The camera cable leaves a robot's hollow arm through a service opening of 40 × 100 mm, which needs a removable cover. Taking the opening's centre as datum, four M5 threads lie at (±22, ±59) in a flat rim of 68 × 138 mm, and a bought M20 × 1.5 conduit elbow with a lock nut 26 mm across flats must pass through at (0, 24). A foam gasket under the cover is held at 1 mm by steel rings. The joint has to stay tight a metre under water while the hose tugs at the elbow. We build 2,000 robots a year, with one cover each.

Everything here lies in one plane, so I use a flat plate, 66 × 136 mm with 10 mm corners. That keeps its edge 1 mm inside the rim all round.

Water a metre deep presses on the opening with only 40 × 100 × 0.0098 = 39 N. The hose's pull and the squeeze of the foam between screws 118 mm apart matter more, and 3 mm of DC01 steel gives a stiff seat for the conduit elbow.

The elbow's hole is 20.3 mm, just over its thread. Its lock nut is 30 mm over the corners and turns freely inside the 40 mm opening. The four screw holes are 5.5 mm. The plate is laser-cut, tumbled to take the edges off where hands reach, and powder-coated against rust.

CAD program (build123d, mm):

```python
"""Arm cover."""

import math
from build123d import *

X = Vector(1, 0, 0)
Y = Vector(0, 1, 0)
SIDES = (1, -1)
CLEAR = {3: 3.4, 4: 4.5, 5: 5.5, 6: 6.6, 8: 9, 10: 11, 12: 13.5, 16: 17.5}
SHEET_T = 3
ARM_LID = (66, 136)
ARM_GLAND = (0, 24)


def facing(point, up):
    """The plane through a point that looks along up."""
    up = Vector(up)
    return Plane(Vector(point), Y if abs(up.X) > 0.99 else X - up * up.X, up)


def grid(w, h, centre=(0, 0)):
    return sorted({(centre[0] + i * w / 2, centre[1] + j * h / 2) for i in SIDES for j in SIDES})


def spots(plane, points, height=0):
    return [plane.from_local_coords((u, v, height)) for u, v in points]


def rod(point, up, d, length, draft=0):
    if draft:
        return Solid.make_cone(d / 2, d / 2 - length * math.tan(math.radians(draft)), length, facing(point, up))
    return Solid.make_cylinder(d / 2, length, facing(point, up))


def pierced(points, d, plane=Plane.XY):
    """Holes that are cut or moulded with the piece."""
    add([rod(p, plane.z_dir, d, 60) for p in spots(plane, points, -30)], mode=Mode.SUBTRACT)


ARM_LID_SCREWS = grid(ARM_LID[0] - 22, ARM_LID[1] - 18)


def plate(size, thick, corner, *holes):
    """A rounded rectangle; each group of holes is (points, diameter)."""
    with BuildPart() as sheet:
        with BuildSketch():
            RectangleRounded(*size, corner)
        extrude(amount=thick)
        for points, d in holes:
            pierced(points, d)
    return sheet.part


result = plate(ARM_LID, SHEET_T, 10, (ARM_LID_SCREWS, CLEAR[5]), ([ARM_GLAND], 20.3))
```
